Eight posts hold the rollers that keep a turning dome centred. Please design the post; at 30 domes that is 240 a year.

It stands on a 6 mm shelf, over a radial slot 11 mm wide, and is clamped from below once set. Measure heights from the shelf's top. The dome's ring is a plate between 92 and 100 mm, its inner edge 20.5 mm from the post's axis. Toothed track hangs under it, down to 80 mm, and comes no nearer than 24 mm. The roller has a 16 mm bore and is 22 mm tall. Its flange starts 16 mm above its foot and must clear the ring's top by about 2 mm. The roller turns freely but mustn't lift off.

Wind can push the roller with 400 N toward the dome's centre, at about 96 mm, and pull it up with 240 N.

For the roller's flange to sit 2 mm above the ring, its foot must be at 86 mm, and that sets the height of the shoulder. The post is turned from aluminium bar, which needs no coating here, and tapped at both ends.

The body is 29 mm across, which passes the track's teeth by more than 9 mm. The push makes 400 × 96 = 38 N m at the foot, or 16 MPa. Over the 14 mm foot radius it pulls the M10 screw below with 2.7 kN, well under its clamping force. The thread is 22 mm deep.

The roller runs on a spigot of 15.8 mm, where the push makes only about 10 MPa. The spigot is 22.5 mm tall, so a wide washer under an M6 screw keeps the roller on and leaves it 0.5 mm free.

The part in FreeCAD (millimetres):

```python
"""Guide post."""

import math
import FreeCAD as App
import Part
from FreeCAD import Vector

PITCH = {3: 0.5, 4: 0.7, 5: 0.8, 6: 1, 8: 1.25, 10: 1.5, 12: 1.75, 16: 2}
TAP_DRILL = {3: 2.5, 4: 3.3, 5: 4.2, 6: 5, 8: 6.8, 10: 8.5, 12: 10.2, 16: 14}
GUIDE_BORE = 16
GUIDE_POST_H = 86
UP = Vector(0, 0, 1)
DOWN = Vector(0, 0, -1)


def tan(a):
    return math.tan(math.radians(a))


def turned(profile):
    """Revolves a profile of (radius, z) about z."""
    points = [Vector(r, 0, z) for r, z in profile]
    face = Part.Face(Part.makePolygon(points + points[:1]))
    return face.revolve(Vector(0, 0, 0), Vector(0, 0, 1), 360)


def tapped(point, way, m, depth):
    """A blind thread, with its core hole three pitches deeper."""
    core, floor = TAP_DRILL[m] / 2, depth + 3 * PITCH[m]
    tool = turned([(0, 0), (m / 2, 0), (m / 2, depth), (core, depth), (core, floor), (0, floor + core / tan(59))])
    tool.Placement = App.Placement(point, App.Rotation(Vector(0, 0, 1), way))
    return tool


GUIDE_POST_PROFILE = [(0, 0), (14, 0), (14.5, 0.5), (14.5, GUIDE_POST_H), (GUIDE_BORE / 2 - 0.1, GUIDE_POST_H), (GUIDE_BORE / 2 - 0.1, GUIDE_POST_H + 22), (GUIDE_BORE / 2 - 0.6, GUIDE_POST_H + 22.5), (0, GUIDE_POST_H + 22.5)]

part = turned(GUIDE_POST_PROFILE)
part = part.cut(tapped(Vector(0, 0, 0), UP, 10, 22))
part = part.cut(tapped(Vector(0, 0, GUIDE_POST_PROFILE[-1][1]), DOWN, 6, 13))

result = part
Part.show(result)
```
